Needed 2,000 times a year: the fixed 72-tooth internal gear of a planetary gearbox, which also joins its two end flanges as the outer body, 80 mm across and 45 mm long. With z = 0 at the front flange's face, that flange enters with a 68.09 mm seat, 7 mm long, and six 3 mm spring pins on a 74 mm circle that stand out 9.5 mm. The rear flange seats at z = 45 with a 70.99 mm skirt, 11 mm long, and has four radial M5 threads at z = 38.5 for countersunk screws that may not stand proud. Three 27-tooth planets (module 0.9, 20 degrees, shift -0.2) run 20.25 mm from the axis, from z = 8.15 to 28.15, with 0.03 mm of backlash. Their 58 mm carrier is fitted from the rear. Each mesh carries 905 N, 1,450 at the peak; the pins pass 176 N m. It runs in grease, and the outside sees damp workshop air.

The teeth are cut straight into the body, because a separate ring would add a fit between gear and flanges. 42CrMo4 tube bought tempered is hard enough for the ring's flanks, which are loaded far less than the sun's, and with no quench afterwards it stays round.

It is turned, then broached. A broach needs a straight way through, so the 68 and 71 mm seats are both wider than the 66.8 mm tooth roots. A 75 mm pocket behind the teeth gives broach and grinding wheel their run-out and holds grease. After broaching, both seats are ground with the part held on its tooth flanks.

The teeth are 21.5 mm wide, so they cover the planets at both ends. Their tips are shortened to 63.2 mm to clear the planets' root fillets, and the carrier still passes. At the front the wall is 6 mm, which leaves 1.5 mm on each side of a pin. The countersinks open to 12 mm, so the screw heads lie flush. Blackening covers the outside, and is oiled, because alone it hardly holds off rust in damp air.

The part in build123d (millimetres):

```python
"""Ring housing. z = 0 meets the front flange. The ring teeth are cut in the housing itself."""

import math
from build123d import *

BODY_D = 80
BODY_L = 60  # from the front flange's far face, 15 ahead of z = 0, to the housing's rear end; GEAR_AT and RADIAL_AT start there too
BAND_L = 15  # the front flange's share of it
EDGE = 0.3  # how far the flanks of the tooth gaps are drawn on inside the tips
LEAD = 0.5  # lead-in of seats and bores
ROOT = 0.5  # radius at the foot of a shoulder
POINT = 118  # drill point
CLEAR = {5: 5.5, 6: 6.6}
MODULE, PRESSURE_ANGLE = 0.9, 20
SUN_TEETH = 18
PLANET_TEETH = 27
RING_TEETH = SUN_TEETH + 2 * PLANET_TEETH
SHIFT = {SUN_TEETH: 0.2, PLANET_TEETH: -0.2, RING_TEETH: -0.2}  # profile shift, outward, in modules
THINNING = 0.015  # off each tooth, at the pitch circle
RING_TIP_D = 63.2  # tips shortened to clear the planets' root fillets
GEAR_W = 21.5
GEAR_AT = 22.5
FRONT_SEAT_D = 68
DOWEL_D = 3
DOWEL_CIRCLE = 74
DOWELS = 6
DOWEL_OUT, DOWEL_ROOM = 9.5, 0.5  # longer than the seat, so they clock the housing before it grips
HOUSING_L = BODY_L - BAND_L
REAR_SEAT_D = 71
POCKET_D, POCKET_L = 75, 4.5  # grease pocket behind the teeth, and run-out for broach and wheel
RADIAL_M = 5
RADIALS = 4
RADIAL_AT = 53.5
SUNK_HEAD_D = 11.2
SUNK_TOP = 39.6  # from the axis to the head's face, whose rim is then flush at the sides


def half_section(*steps):
    """Half section of a turned piece, from (diameter, z) corners."""
    with BuildSketch(Plane.XZ) as section:
        with BuildLine():
            Polyline([(d / 2, z) for d, z in steps], close=True)
        make_face()
    return section.sketch


def rims(builder, *corners):
    """The round edges of a turned piece at these (diameter, z) corners."""
    circles = builder.edges().filter_by(GeomType.CIRCLE)
    return [e for e in circles for d, z in corners if abs(2 * e.radius - d) < 1e-3 and (e.arc_center - Vector(0, 0, z)).length < 1e-3]


def point_length(d, angle=POINT):
    return d / 2 / math.tan(math.radians(angle / 2))


def blind_hole(d, depth):
    """A drilled hole with its point, down from z = 0."""
    with BuildPart() as hole:
        revolve(half_section((0, 0), (d, 0), (d, -depth), (0, -depth - point_length(d))), Axis.Z)
    return hole.part


def polar(r, degrees):
    return r * math.cos(math.radians(degrees)), r * math.sin(math.radians(degrees))


def circle_of(diameter, count, first=0):
    return [polar(diameter / 2, first + 360 * k / count) for k in range(count)]


def radial(r, degrees, z):
    """A plane at radius r whose normal points away from the axis."""
    return Plane((*polar(r, degrees), z), x_dir=(0, 0, 1), z_dir=(*polar(1, degrees), 0))


def gear_r(teeth, modules):
    """The radius that lies so many modules outside a gear's shifted pitch circle."""
    return MODULE * (teeth / 2 + SHIFT[teeth] + modules)


def flank(teeth, low, high, thinning, points=6):
    """An involute from radius low to high, as (radius, degrees from the middle of the tooth)."""
    alpha = math.radians(PRESSURE_ANGLE)
    base = MODULE * teeth / 2 * math.cos(alpha)
    thickness = MODULE * (math.pi / 2 + 2 * SHIFT[teeth] * math.tan(alpha)) - thinning
    at_base = thickness / (MODULE * teeth) + math.tan(alpha) - alpha
    first, last = (math.sqrt(max((r / base) ** 2 - 1, 0)) for r in (low, high))
    rolls = [first + (last - first) * k / (points - 1) for k in range(points)]
    return [(base * math.hypot(1, t), math.degrees(at_base - t + math.atan(t))) for t in rolls]


def toothed(teeth, trough, low, high, crest, thinning):
    """A toothed outline with a tooth on +x: involute flanks from radius low to high, joined by arcs through trough and crest."""
    side, step = flank(teeth, low, high, thinning), 360 / teeth
    (foot_r, foot), (top_r, top) = side[0], side[-1]
    with BuildSketch() as outline:
        with BuildLine():
            for middle in (k * step for k in range(teeth)):
                Spline([polar(r, middle - a) for r, a in side])
                ThreePointArc(polar(top_r, middle - top), polar(crest, middle), polar(top_r, middle + top))
                Spline([polar(r, middle + a) for r, a in side[::-1]])
                ThreePointArc(polar(foot_r, middle + foot), polar(trough, middle + step / 2), polar(foot_r, middle + step - foot))
        make_face()
    return outline.sketch


def ring_gaps():
    """The ring's tooth gaps, which are the broach's teeth. Each ends in a full radius of 0.44 modules."""
    tip = RING_TIP_D / 2
    return toothed(RING_TEETH, tip - 2 * EDGE, tip - EDGE, gear_r(RING_TEETH, 1.05), gear_r(RING_TEETH, 1.3), -THINNING)


DOWEL_SPOTS = circle_of(DOWEL_CIRCLE, DOWELS)
RADIAL_ANGLES = [360 * k / RADIALS for k in range(RADIALS)]
TEETH_FROM = GEAR_AT - BAND_L
TEETH_TO = TEETH_FROM + GEAR_W
POCKET_TO = TEETH_TO + POCKET_L
HOUSING_HOLE_L = DOWEL_OUT + DOWEL_ROOM
SINK_D = SUNK_HEAD_D + BODY_D - 2 * SUNK_TOP  # the countersink, where it meets the crest of the body

with BuildPart() as housing:
    revolve(half_section(
        (FRONT_SEAT_D, 0), (BODY_D, 0), (BODY_D, HOUSING_L), (REAR_SEAT_D, HOUSING_L), (REAR_SEAT_D, POCKET_TO), (POCKET_D, POCKET_TO),
        (POCKET_D, TEETH_TO), (RING_TIP_D, TEETH_TO), (RING_TIP_D, TEETH_FROM), (FRONT_SEAT_D, TEETH_FROM)), Axis.Z)
    chamfer(rims(housing, (FRONT_SEAT_D, 0), (REAR_SEAT_D, HOUSING_L), (RING_TIP_D, TEETH_FROM), (RING_TIP_D, TEETH_TO)), LEAD)
    fillet(rims(housing, (POCKET_D, POCKET_TO), (POCKET_D, TEETH_TO), (FRONT_SEAT_D, TEETH_FROM)), ROOT)
    extrude(ring_gaps(), HOUSING_L, dir=(0, 0, 1), mode=Mode.SUBTRACT)
    with Locations(*[radial(BODY_D / 2, a, RADIAL_AT - BAND_L) for a in RADIAL_ANGLES]):
        CounterSinkHole(CLEAR[RADIAL_M] / 2, SINK_D / 2, (BODY_D - RING_TIP_D) / 2, counter_sink_angle=90)
    with Locations(*[Plane((x, y, 0), z_dir=(0, 0, -1)) for x, y in DOWEL_SPOTS]):
        add(blind_hole(DOWEL_D, HOUSING_HOLE_L), mode=Mode.SUBTRACT)

result = housing.part
```
